Service staff reach a kiosk's electronics through an opening in its flat back. This part closes the opening and carries a fan and an emergency stop button. One per kiosk, 100 a year.

Datum: the middle of the opening, u across, v up.

- Opening: 136 x 248 mm, corners 14 mm, in a 3.3 mm plastic shell.
- Threads for M4 screws behind the shell at (±79, ±95).
- Heads of other screws stand on the shell beyond |u| = 95.
- Fan: 80 mm square, 25 mm deep, behind this part at (0, 65), with holes 71.5 mm apart. It blows outward.
- Stop button: for a 22 mm panel hole, at (0, -80). It may be struck with 110 N.
- No opening may admit an 8.6 mm finger.
- Encloses mains-powered equipment, so it must resist fire.

A flat back needs only a flat lid. It is routed from 3 mm flame-retardant ABS and painted; a laser would char the edges and give off toxic fumes. A new layout of holes would cost no tool.

The lid measures 178 x 290 mm with 30 mm corners. It overlaps the opening by 21 mm all round, which gives the four screws at (±79, ±95) solid ground, and it ends 6 mm short of the neighbouring screw heads.

The fan blows through nine slots, 4 mm wide and 8 mm apart, that fill a 72 mm circle. Their area is about 2,000 mm², a little over half of what the blades sweep. A finger can't enter. The bars between them are 4 mm wide too.

Four 4.5 mm holes hold the fan, and a 22.3 mm hole takes the button, low down and away from the air stream. How far the lid gives when the button is struck remains to be tested.

The model, in FreeCAD:

```python
"""Hatch."""

import math
import FreeCAD as App
import Part
from FreeCAD import Vector

CLEAR = {3: 3.4, 4: 4.5, 5: 5.5, 6: 6.6, 8: 9}  # ISO 273 medium holes


def mirrored(*points, about=(0, 0)):
    """Each point with its images in both axes."""
    return list(dict.fromkeys((about[0] + i * x, about[1] + j * y) for x, y in points for i in (-1, 1) for j in (-1, 1)))


HATCH = (178, 290)
HATCH_R = 30
HATCH_T = 3
HATCH_SCREWS = mirrored((79, 95))
FAN_V = 65
FAN_HOLE = 35.75
VENT_D = 72
VENT_W = 4
VENT_PITCH = 8
STOP_V = -80
STOP_HOLE = 22.3


def holes(points, d):
    """Round holes through the hatch, as solids to cut."""
    return [Part.makeCylinder(d / 2, HATCH_T, Vector(x, y, 0)) for x, y in points]


def slot(y, length, width):
    """Slot along x through the hatch, as a solid to cut."""
    r = width / 2
    x = length / 2 - r
    wire = Part.Wire([
        Part.LineSegment(Vector(-x, y - r, 0), Vector(x, y - r, 0)).toShape(),
        Part.Arc(Vector(x, y - r, 0), Vector(x + r, y, 0), Vector(x, y + r, 0)).toShape(),
        Part.LineSegment(Vector(x, y + r, 0), Vector(-x, y + r, 0)).toShape(),
        Part.Arc(Vector(-x, y + r, 0), Vector(-x - r, y, 0), Vector(-x, y - r, 0)).toShape(),
    ])
    return Part.Face(wire).extrude(Vector(0, 0, HATCH_T))


plate = Part.makeBox(HATCH[0], HATCH[1], HATCH_T, Vector(-HATCH[0] / 2, -HATCH[1] / 2, 0))
plate = plate.makeFillet(HATCH_R, [e for e in plate.Edges if abs(e.CenterOfMass.z - HATCH_T / 2) < 1e-6])

cuts = holes(HATCH_SCREWS + mirrored((FAN_HOLE, FAN_HOLE), about=(0, FAN_V)), CLEAR[4])
cuts += holes([(0, STOP_V)], STOP_HOLE)
for k in range(-4, 5):
    length = round(2 * math.sqrt((VENT_D / 2) ** 2 - (k * VENT_PITCH) ** 2))
    cuts.append(slot(FAN_V + k * VENT_PITCH, length, VENT_W))

result = plate.cut(cuts)
Part.show(result)
```
